- Driving sprocket of a 2:1 chain reduction; the driven one has 24 teeth.
- Chain: ISO 04C, pitch 6.35 mm, 3.3 mm rollers, 3.2 mm between the inner plates, plates 5.8 mm high.
- Sits on a 9.98 mm shaft against a 13 mm collar. The chain's middle runs 1.4 mm from the collar's face.
- A 3 mm cross dowel passes through shaft and sprocket 9 mm from that face. It must go in clear of the chain.
- Peak torque 8.5 N m, at slow speed, indoors.
- Two are needed.

The ratio sets 12 teeth, and so a pitch diameter of 24.5 mm. Each tooth meets the chain twice as often as one on the large sprocket, so this one is stainless steel for wear.

The teeth are 2.8 mm wide, which leaves 0.2 mm on each side inside the chain. Seats of 1.72 mm radius give the rollers a little room.

The hub is limited by the chain: its plates come down to 8.9 mm from the axis. A 16 mm hub clears them by 0.9 mm and leaves a 3 mm wall around the 10 mm bore. At 8.5 N m the dowel pushes with 850 N on each side, about 94 MPa on that wall. The hub is 11 mm long, which puts the dowel well beside the chain.

It is turned and reamed, the tooth gaps are milled, and the dowel hole is drilled in a jig.

The model, in CadQuery:

```python
"""Small sprocket."""

from math import cos, pi, radians, sin, tan
import cadquery as cq

LEAD_IN = 0.3
COUNTER_BODY_D = 10
SMALL_DOWEL = 3
DOWEL_LEAD_IN = 0.5
CHAIN_PITCH = 6.35
TOOTH_WIDTH = 2.8
SEAT_RADIUS = 1.72
FLANK_ANGLE = 32
SPROCKET_HUB = 11
SPROCKET_PIN_AT = 9
SMALL_TEETH, SMALL_TIP_D, SMALL_HUB_D = 12, 27.5, 16


def turned(outside, inside):
    return cq.Workplane("XZ").polyline(outside + inside[::-1]).close().revolve(360, (0, 0), (0, 1))


def band(d, z0, z1, start=0.0, end=0.0):
    """A stretch of one diameter, with chamfers at its ends; negative ones open a bore."""
    r = d / 2
    return [(r - start, z0)] * bool(start) + [(r, z0 + abs(start)), (r, z1 - abs(end))] + [(r - end, z1)] * bool(end)


def bore(d, z0, z1):
    return band(d, z0, z1, -LEAD_IN, -LEAD_IN)


def geared(tip_d, face, hub_d, hub, inside):
    return band(tip_d, 0, face, LEAD_IN, LEAD_IN) + band(hub_d, face, face + hub, end=0.5), bore(inside, 0, face + hub)


SMALL_SPROCKET = geared(SMALL_TIP_D, TOOTH_WIDTH, SMALL_HUB_D, SPROCKET_HUB, COUNTER_BODY_D)
SMALL_SPROCKET_PIN = (SPROCKET_PIN_AT, SMALL_HUB_D, SMALL_DOWEL)


def pin_hole(body, at, across, d):
    """Drilled across, with a lead-in where the dowel enters."""
    return (
        body.copyWorkplane(cq.Workplane("XZ", origin=(0, -across / 2, 0)))
        .pushPoints([(0, at)])
        .cskHole(d, d + 2 * DOWEL_LEAD_IN, 90, depth=across + 1)
    )


def pitch_radius(teeth):
    return CHAIN_PITCH / 2 / sin(pi / teeth)


def seat_points(teeth, tip_d):
    """A chain seat on +X: its centre, the upper end of its arc, and the upper flank's end beyond the tip."""
    centre, flank = pitch_radius(teeth), radians(FLANK_ANGLE)
    foot = (centre - SEAT_RADIUS * sin(flank), SEAT_RADIUS * cos(flank))
    top = (tip_d / 2, foot[1] + (tip_d / 2 - foot[0]) * tan(flank))
    return centre, foot, top


def chain_gap(teeth, tip_d):
    centre, foot, top = seat_points(teeth, tip_d)
    return (
        cq.Workplane("XY")
        .moveTo(*foot)
        .threePointArc((centre - SEAT_RADIUS, 0), (foot[0], -foot[1]))
        .lineTo(top[0], -top[1])
        .lineTo(top[0] + 1, 0)
        .lineTo(*top)
        .close()
        .extrude(TOOTH_WIDTH)
    )


sprocket = pin_hole(turned(*SMALL_SPROCKET), *SMALL_SPROCKET_PIN)
gap = chain_gap(SMALL_TEETH, SMALL_TIP_D)
for i in range(SMALL_TEETH):
    sprocket = sprocket.cut(gap.rotate((0, 0, 0), (0, 0, 1), i * 360 / SMALL_TEETH))

result = sprocket
```
